- Left half of the body of a 10.9 kg survey drone, 400 a year.
- Datum: x forward, y left from the centre plane (where the right half joins), z up from the ground.
- Wing root cap from y = 110: chord 310 mm, 4° nose-up, leading edge at x 147, z 153. Cross tubes of 16 mm at x 79.5, z 158 and 14 mm at x -62, z 148.
- Nose motor plate 92 x 82 mm at x 460, z 88. Tail socket 80 x 68 mm, mouth at x -570, z 101. From below, a finger presses the tail's hook at x -511 and a thumb screw enters at x -556.
- Inside: two packs 175 x 66 x 74 mm side by side from x 140; a payload space 160 mm wide; a 62 mm lens looking down at x -54.
- Lids above: x -327 to 119 and x 190 to 412. Smaller covers above: x -526 to -436 and x 128 to 182. Lid below: x -334 to -180.
- Safety switch of 7 mm through the side at x -269, z 119.
- Two 4 mm carbon tubes, 352 mm long, stiffen this half.
- Skid 24 mm wide at y 68, x -195 to 305, 9 mm thick.
- Tail load 26 N at x -763. Outdoors, rain.

The half must hold many items in place and weigh little, so it is moulded in bead foam and parted on the centre plane. Every bay, groove and seat must open toward that plane, so that one core forms them. Only the belly inside the skid rail needs a slide.

The body is 106 mm wide from the centre at its fullest, while the payload bay takes 80 mm. The thick wall between is hollowed to a 5 mm skin, with frames left standing. The floor is hollowed from inside in the same way.

The tail load bends the body with 26 N x 0.436 m = 11 N m at the rear end of the large lid. Foam alone would flex there, so two grooves take the carbon tubes from x -174, beside the opening, to x -523, near the tail socket.

In the frame at x -440 these grooves end 35 to 38 mm short of the centre plane, and the frame's wire hole opens the rest of the way. A hole from z 79 to 111 would do for the wires, but it would miss about 4 mm of the upper groove and 3 mm of the lower; the core couldn't be drawn there, nor the tubes laid in. The hole therefore runs from z 75 to 115.5, past both grooves. This puts its floor 4 mm lower, so the wiring's designer is asked to glue the tail's wires down there at z 79.8 instead of 83.8, which their length allows.

A stub shaped to the wing section fills the root cap, which gives the glue a long edge.

The model, in CadQuery:

```python
"""Fuselage left."""

import math
import cadquery as cq

DRAFT = 1.0
WALL = 2.0
RIM_T = 1.0
PLATE_T = 2.0
FRAME_T = 5.0
LINING = 5
TAIL_JOINT_X, NOSE_X, THRUST_Z = -570, 486, 88
FUSELAGE_ROWS = [
    (TAIL_JOINT_X, 46, 61, 141, 101, 3.4, 3.4),
    (-440, 63, 51, 151, 100, 3.6, 3.5),
    (-320, 79, 39, 163, 98, 3.8, 3.7),
    (-200, 93, 27, 176, 96, 3.8, 3.9),
    (-80, 102, 19, 187, 94, 3.9, 4.0),
    (60, 106, 16, 192, 92, 4.0, 4.0),
    (200, 106, 16, 188, 90, 3.6, 4.0),
    (300, 99, 18, 176, 89, 3.2, 3.8),
    (380, 84, 24, 160, 88, 2.8, 3.3),
    (440, 63, 35, 143, 88, 2.4, 2.6),
    (NOSE_X, 39, 49, 127, THRUST_Z, 2.0, 2.0),
]
FAIRING_ROWS = [(60, 48, 105, 6), (78, 44, 86, 6), (90, 38, 48, 5), (98, 28, 20, 4), (105, 12, 6, 2.8), (110, 1, 1, 2.2)]
CHORD, THICKNESS, CAMBER, TRAILING_EDGE = 310, 0.12, 0.04, 3.0  # section
WING_X = 147
WING_Z = 153
INCIDENCE = 4


def sloped(x, z, angle, down=False, back=False):
    """A plane across the aircraft through (x, z) that rises toward the nose by angle; it may face down, or count backward."""
    c, s = math.cos(math.radians(angle)), math.sin(math.radians(angle))
    along, up = cq.Vector(c, 0, s), cq.Vector(-s, 0, c)
    return cq.Plane((x, 0, z), along * (-1 if back else 1), up * (-1 if down else 1))


WING = sloped(WING_X, WING_Z, INCIDENCE)


def on_wing(x, z):
    """Side-view place of a point of the wing section."""
    point = WING.toWorldCoords((x, 0, z))
    return point.x, point.z


OPENINGS = {
    "main": (
        sloped(0, 162.5, 3.6),
        [(119, 95, 48), (-50, 95, 200), (-125, 82, 200), (-327, 60, 42)],
        [(108, 83, 20), (-70, 83, 100), (-125, 72, 200), (-316, 51, 32)],
        RIM_T,
        9,
    ),
    "front": (sloped(190, 155, -6.5), [(223, 115), (0, 115)], None, RIM_T, 0),
    "belly": (sloped(-180, 44, -5.5, down=True), [(0, 57, 28), (-155, 46, 20)], [(-10, 48, 20), (-143, 38, 12)], 0, 20),
    "receiver": (sloped(-481, 136, 4.5), [(45, 39, 14), (-45, 37, 14)], [(34.5, 31.5, 8), (-34.5, 31.5, 8)], 2 * RIM_T, 18),
    "power": (sloped(155, 177, 0), [(27, 61, 9), (-27, 61, 9)], [(19, 54, 5), (-19, 54, 5)], FRAME_T, 18),
}
SEATS = {name: opening[0] for name, opening in OPENINGS.items()}
TONGUE_L, TONGUE_W = 26, 40
TONGUES = {"main": -321, "front": 217, "belly": -149}  # middle of each tongue along its seat
LATCHES = {"main": sloped(117, 191.6, -1), "front": sloped(194.5, 189, -5, back=True), "belly": sloped(-182.5, 25, -5.5, down=True)}
BOLT_NOSE_Z = (-10, -6)
CATCH_X, CATCH_W, CATCH_Z = 0.8, 28, (-16, -1.5)
FLOOR_Z, BAY_HALF, BAY_X = 38, 80, (-165, 200)
BATTERY_BAY_ROWS = [(196, 90, 40, 174, 92, 3.6, 5), (300, 86, 40, 163, 90, 3.2, 5), (360, 77, 40, 152, 88, 3, 4.6), (398, 68, 42, 143, 88, 2.8, 4)]
DECK_Z, DECK = 92, [(BAY_X[0], 74), (-315, 62)]  # raised floor of the autopilot bay
GROOVE_X, GROOVE_Z, GROOVE_DEPTH = (-152, 62), (91, 107), 10
WIRE_COVER_X, WIRE_COVER_Z = (-115, 10), (88, 110)
STRAP_PLATE_Y, STRAP_PLATE = 87, [(262, 84), (276, 84), (276, 70), (300, 70), (300, 84), (314, 84), (314, 112), (302, 112), (302, 98), (262, 98)]
CAMERA_X = -54
LENS_D = 62
SWITCH_AT = (-269, 119)
SWITCH_D = 7
DIMPLES, DIMPLE = [(-293, 73, 147), (-183, 83.5, 156)], (8, 3)  # moulded in each side, under the main hatch's edge
SKID_X = (-195, 305)
SKID_Y = 68
SKID_W = 24
SKID_T = 9
NOSE_PLATE_X = 460
NOSE_PLATE = (92, 82, 38)
NOSE_PLATE_DEPTH = 10
COWL_D = 68
NOSE_BAY_Z = (58, 107)
LONGERONS, LONGERON_L = [((-174, 89, 135), (-523, 47.5, 105)), ((-174, 89, 62), (-523, 46, 84))], 352
FLOOR_BAYS = [(-124, -94), (-14, 50), (56, 118), (126, 176), (184, 226), (234, 276), (284, 330)]
WALL_BAYS = [
    [(-165, 38), (338, 38), (338, 0), (444, 0), (444, 53), (398, 53), (398, 58), (444, 58), (444, 122), (345, 122), (345, 106), (319, 106), (319, 65), (257, 65)]
    + [(257, 110), (196, 110), (196, 114), (95, 114), (95, 55), (63, 55), (63, 158), (-43, 151), (-43, 114), (14, 114), (14, 84), (-119, 84), (-119, 109), (-165, 109)],
    [(-165, 92), (-165, 144), (-315, 135), (-315, 92)],
    [(-171, 48), (-171, 88), (-315, 88), (-315, 135), (-342, 135), (-342, 200), (-428, 200), (-428, 117), (-434, 117), (-434, 0), (-348, 0), (-348, 65)],
    [(-446, 0), (-446, 116), (-526, 110), (-526, 0)],
]
MAIN_SPAR, REAR_SPAR = (-67, 10), (-209, 10)
SPAR_D = 12
SLEEVE_D = 14
CROSS_TUBES = [(MAIN_SPAR, SLEEVE_D), (REAR_SPAR, SPAR_D)]  # place and the spar that each takes
RIB_Y = FAIRING_ROWS[-1][0]
RIB_FACE_Y = 118
STUDS = [(-37, 7), (-188, 11)]
STIFFENER_D = 4
TUBE_WALL = 1
TAIL_SOCKET_L = 38
TAIL_JOINT = cq.Plane((TAIL_JOINT_X + TAIL_SOCKET_L, 0, 101), (0, -1, 0), (-1, 0, 0))
TAIL_PLATE = (80, 68, 26)
SNAP_TIP_Z = -22
LOCK_Z = 24
LOCK_COLLAR = 8


def block(x, y, z, place="XY"):
    """The box between two values of each of x, y and z, counted on a plane."""
    size = (x[1] - x[0], y[1] - y[0], z[1] - z[0])
    return cq.Workplane(place).transformed(offset=(x[0], y[0], z[0])).box(*size, centered=False)


def rod(start, way, d, length, draft=0.0):
    """A cylinder; with draft it narrows away from its start."""
    return cq.Workplane(cq.Plane(start, normal=way)).circle(d / 2).extrude(length, taper=draft)


def prism(plane, corners, depth, draft=0.0):
    """The outline through corners (u, v) or (u, v, radius), extruded from a plane."""
    turns = []
    for before, (u, v, *radius), after in zip(corners[-1:] + corners[:-1], corners, corners[1:] + corners[:1]):
        corner = cq.Vector(u, v, 0)
        if not radius:
            turns.append([corner])
            continue
        r = radius[0]
        back = (cq.Vector(before[0], before[1], 0) - corner).normalized()
        ahead = (cq.Vector(after[0], after[1], 0) - corner).normalized()
        half = back.getAngle(ahead) / 2
        reach = r / math.tan(half)
        middle = corner + (back + ahead).normalized() * (r / math.sin(half) - r)
        turns.append([corner + back * reach, middle, corner + ahead * reach])
    start = turns[0][-1]
    sketch = cq.Workplane(plane).moveTo(start.x, start.y)
    for turn in turns[1:] + turns[:1]:
        sketch = sketch.lineTo(turn[0].x, turn[0].y)
        if len(turn) == 3:
            sketch = sketch.threePointArc(turn[1], turn[2])
    return sketch.close().extrude(depth, taper=draft)


def twin(corners):
    """The outline whose one side has these corners, and whose other side mirrors them."""
    return [*corners, *((u, -v, *r) for u, v, *r in reversed(corners))]


def oblong(u, v, radius):
    return [(u[0], v[0], radius), (u[1], v[0], radius), (u[1], v[1], radius), (u[0], v[1], radius)]


def both(half):
    return -half, half


def about(middle, size):
    return middle - size / 2, middle + size / 2


def at_x(x):
    """Sketch plane (y, z); it extrudes forward."""
    return cq.Plane((x, 0, 0), (0, 1, 0), (1, 0, 0))


def at_y(y):
    """Sketch plane (x, z); it extrudes toward -y."""
    return cq.Plane((0, y, 0), (1, 0, 0), (0, -1, 0))


def at_z(z):
    return cq.Plane((0, 0, z), (1, 0, 0), (0, 0, 1))


def evened(rows, count):
    """Rows at even steps, on curves that pass through the given ones and never overshoot them."""
    steps = [math.hypot(b[0] - a[0], b[1] - a[1]) ** 0.6 for a, b in zip(rows, rows[1:])]
    rates = [[(v - u) / h for u, v in zip(a, b)] for a, b, h in zip(rows, rows[1:], steps)]
    slopes = [rates[0], *([2 * p * q / (p + q) if p * q > 0 else 0 for p, q in zip(a, b)] for a, b in zip(rates, rates[1:])), rates[-1]]
    for i in range(count):
        s, k = i * sum(steps) / (count - 1), 0
        while k < len(steps) - 1 and s > steps[k]:
            s, k = s - steps[k], k + 1
        t, h = s / steps[k], steps[k]
        yield [
            (1 + 2 * t) * (1 - t) ** 2 * a + t * (1 - t) ** 2 * h * p + t * t * (3 - 2 * t) * b + t * t * (t - 1) * h * q
            for a, b, p, q in zip(rows[k], rows[k + 1], slopes[k], slopes[k + 1])
        ]


def hull(rows, count=18):
    """A smooth body along x through superelliptic sections."""
    sections = []
    for x, half, low, high, mid, above, below in evened(rows, count):
        points = []
        for k in range(32):
            c, s = -math.cos(k * math.pi / 16), math.sin(k * math.pi / 16)
            power, rise = (above, high - mid) if s > 0 else (below, mid - low)
            reach = (abs(c) ** power + abs(s) ** power) ** (-1 / power)
            points.append(cq.Vector(x, half * reach * c, mid + rise * reach * s))
        edge = cq.Edge.makeSpline(points, periodic=True, parameters=list(range(33)))
        sections.append(cq.Wire.assembleEdges([edge]))
    return cq.Workplane(obj=cq.Solid.makeLoft(sections))


def lining(rows, wall):
    """The inside of a hull whose wall is this thick."""
    return hull([(x, half - wall, low + wall, high - wall, *rest) for x, half, low, high, *rest in rows])


def aerofoil(y, nose, tail, thickness, camber=0.0, swell=0.0, upto=1.0, edge=TRAILING_EDGE):
    """A four-digit section at y, swollen all round by swell and cut off at the share upto of its chord."""
    chord = nose - tail

    def point(t):
        s = t * t
        half = 5 * thickness * chord * (0.2969 * abs(t) - 0.126 * s - 0.3516 * s**2 + 0.2843 * s**3 - 0.1036 * s**4) + edge * s / 2
        line = camber * chord * (1 - ((s - 0.4) / (0.4 if s < 0.4 else 0.6)) ** 2)
        return cq.Vector(nose - chord * s, line + math.copysign(half, t), 0)

    spots = [math.sqrt(upto) * k / 12 for k in range(-12, 13)]
    points = [point(t) + (point(t + 1e-4) - point(t - 1e-4)).normalized().cross(cq.Vector(0, 0, swell)) for t in spots]
    points = [cq.Vector(p.x, y, p.y) for p in points]
    return cq.Wire.assembleEdges([cq.Edge.makeSpline(points, parameters=list(range(25))), cq.Edge.makeLine(points[-1], points[0])])


def root_section(y, swell=0.0, upto=1.0):
    return aerofoil(y, 0, -CHORD, THICKNESS, CAMBER, swell, upto)


def wing_loft(sections, ruled=False):
    """A loft through sections that are given in the wing's own frame."""
    return cq.Workplane(obj=cq.Solid.makeLoft(sections, ruled).moved(cq.Location(WING)))


def fairing():
    sections = []
    for y, ahead, behind, swell in FAIRING_ROWS:
        share = CHORD / (CHORD + ahead + behind)
        sections.append(aerofoil(y, ahead, -CHORD - behind, THICKNESS * share, CAMBER * share, swell))
    return wing_loft(sections)


def front_plate_plan():
    x, z = on_wing(*MAIN_SPAR)
    return [(x - 11, 60, 2), (x + 11, 60, 2), (x + 11, 119, 3), (190, 119, 3), (190, 160, 3), (x + 11, 160), (x + 11, z + 11, 8), (x - 11, z + 11, 8)]


def rear_plate_plan():
    x, z = on_wing(*REAR_SPAR)
    return [(-160, 113, 2), (x + 11, 113, 2), (x + 11, z + 10, 8), (x - 11, z + 10, 8), (x - 11, 143, 2), (-160, 143, 2)]


def fuselage_outside():
    """The left half, solid, with all that is formed from outside."""
    part = hull(FUSELAGE_ROWS).union(fairing())
    part = part.intersect(block((-700, 600), (0, 300), (-100, 400)))
    part = part.union(wing_loft([root_section(RIB_Y, -0.1, 0.9), root_section(RIB_FACE_Y - WALL, -0.2, 0.9)], ruled=True))  # tenon in the root rib
    length = SKID_X[1] - SKID_X[0]
    skid_rail = (
        cq.Workplane("XY", origin=(sum(SKID_X) / 2, SKID_Y, SKID_T))
        .slot2D(length, SKID_W)
        .workplane(offset=44 - SKID_T)
        .center(0, -9 / 2)
        .slot2D(length + 5 * 9, SKID_W + 9)
        .loft(ruled=True)
    )
    part = part.union(skid_rail)
    part = part.cut(block((-155, -78), (99, RIB_FACE_Y), (4, 19), WING))  # behind the connectors
    for x, z in (on_wing(*stud) for stud in STUDS):
        part = part.cut(rod((x, RIB_FACE_Y, z), (0, -1, 0), 10, 10, DRAFT))
    for x, y, z in DIMPLES:
        part = part.cut(prism(at_y(y), oblong(about(x, DIMPLE[0]), about(z, DIMPLE[1]), 1.4), -10))
    return part


def hollows(plans):
    """What lies inside the lining and, in side view, inside these outlines."""
    first, *others = [prism(at_y(RIB_FACE_Y), plan, 2 * RIB_FACE_Y) for plan in plans]
    for other in others:
        first = first.union(other)
    return first.intersect(lining(FUSELAGE_ROWS, LINING))


def longeron_place(front, aim):
    """z runs aft along the longeron, y toward the centre plane."""
    way = cq.Vector(*aim) - cq.Vector(*front)
    return cq.Plane(front, way.cross(cq.Vector(0, 1, 0)), way)


def tail_taper():
    """The tail socket's taper, from just behind the fuselage to a wall's thickness past the socket."""
    width, height, radius = TAIL_PLATE
    grow = math.tan(math.radians(DRAFT))
    plan = oblong(about(0, width + 2 * grow), about(TAIL_JOINT.origin.z, height + 2 * grow), radius + grow)
    return prism(at_x(TAIL_JOINT_X - 1), plan, TAIL_SOCKET_L + 1 + WALL, DRAFT)


def fuselage_rooms():
    """The bays, seats, grooves and slots, all open toward the centre plane."""
    # payload and autopilot bays, under the main hatch's ledge
    part = prism(at_x(BAY_X[0]), [(-BAY_HALF, FLOOR_Z, 20), (BAY_HALF, FLOOR_Z, 20), (BAY_HALF, 180), (-BAY_HALF, 180)], BAY_X[1] - BAY_X[0])
    part = part.union(prism(at_z(DECK_Z), twin(DECK), 80))
    part = part.cut(block(both(600), both(200), (-7, 150), SEATS["main"]))
    part = part.union(rod((CAMERA_X, 0, 0), (0, 0, 1), LENS_D + 6, FLOOR_Z + 1))
    # battery bay, controller bay and cowl
    part = part.union(hull(BATTERY_BAY_ROWS, 6))
    part = part.union(block((370, NOSE_PLATE_X - 1), both(COWL_D / 2), NOSE_BAY_Z))
    part = part.union(prism(at_x(NOSE_PLATE_X), oblong(about(0, NOSE_PLATE[0]), about(THRUST_Z, NOSE_PLATE[1]), NOSE_PLATE[2]), -NOSE_PLATE_DEPTH))
    part = part.union(rod((NOSE_PLATE_X, 0, THRUST_Z), (1, 0, 0), COWL_D, 40))
    # openings
    for seat, cover, throat, _, depth in OPENINGS.values():
        part = part.union(prism(seat, twin(cover), 50))
        if throat:
            part = part.union(prism(seat, twin(throat), -depth))
    part = part.union(block((22, 58), both(8), (-34, -7), SEATS["receiver"]))  # receiver's lead
    for name, latch in LATCHES.items():
        z = OPENINGS[name][3]
        part = part.union(block(about(TONGUES[name], TONGUE_L + 2), about(0, TONGUE_W + 1), (z - RIM_T, z + PLATE_T + 0.1), SEATS[name]))
        part = part.union(block((-3, CATCH_X + PLATE_T), about(0, CATCH_W), (CATCH_Z[0], 3), latch))
        part = part.union(block((0, 7), both(4), (BOLT_NOSE_Z[0] - 1, BOLT_NOSE_Z[1] + 0.5), latch))
    # wall recesses, wire groove, tube holes and the way to the root connectors
    for plan, y in ((front_plate_plan(), BAY_HALF), (rear_plate_plan(), BAY_HALF), (STRAP_PLATE, STRAP_PLATE_Y)):
        part = part.union(prism(at_y(y + PLATE_T), plan, 2 * (y + PLATE_T)))
    part = part.union(prism(at_y(BAY_HALF + GROOVE_DEPTH), oblong(GROOVE_X, GROOVE_Z, 5), 2 * (BAY_HALF + GROOVE_DEPTH)))
    part = part.union(block(WIRE_COVER_X, both(BAY_HALF + RIM_T), WIRE_COVER_Z))
    for (x, z), d in [*((on_wing(*spar), d + 2 * TUBE_WALL + 0.1) for spar, d in CROSS_TUBES), (SWITCH_AT, SWITCH_D + 0.1)]:
        part = part.union(rod((x, -RIB_FACE_Y, z), (0, 1, 0), d, 2 * RIB_FACE_Y))
    part = part.union(block((-152, -82), both(102), (-1, 14), WING))
    # hollows between the frames
    part = part.union(hollows([*WALL_BAYS, *([(a, 0), (b, 0), (b, FLOOR_Z), (a, FLOOR_Z)] for a, b in FLOOR_BAYS)]))
    # tail boom: wire hole in its frame, high enough to let the longerons in, their beds, the socket's seat, holes for a finger on the hook and for the thumb screw
    part = part.union(block((-450, -430), both(40), (75, 115.5)))
    for longeron in LONGERONS:
        part = part.union(prism(longeron_place(*longeron), oblong(about(0, STIFFENER_D + 0.2), (-STIFFENER_D / 2, 20), STIFFENER_D / 2), LONGERON_L))
    part = part.union(prism(TAIL_JOINT, oblong(both(30), (-27, 9), 14), -10))
    part = part.union(tail_taper())
    part = part.union(rod((TAIL_JOINT.origin.x - SNAP_TIP_Z - 1, 0, 50), (0, 0, 1), 20, 30))
    part = part.union(rod((TAIL_JOINT.origin.x - LOCK_Z, 0, 50), (0, 0, 1), LOCK_COLLAR + 1, 30))
    return part


def nail_notch():
    """Bares the left edge of the receiver cover"""
    notch = prism(at_y(60), oblong(both(8), (2 * RIM_T, 20), 3), 24)
    return cq.Workplane(obj=notch.val().moved(cq.Location(SEATS["receiver"])))


result = fuselage_outside().cut(fuselage_rooms()).cut(nail_notch())
```
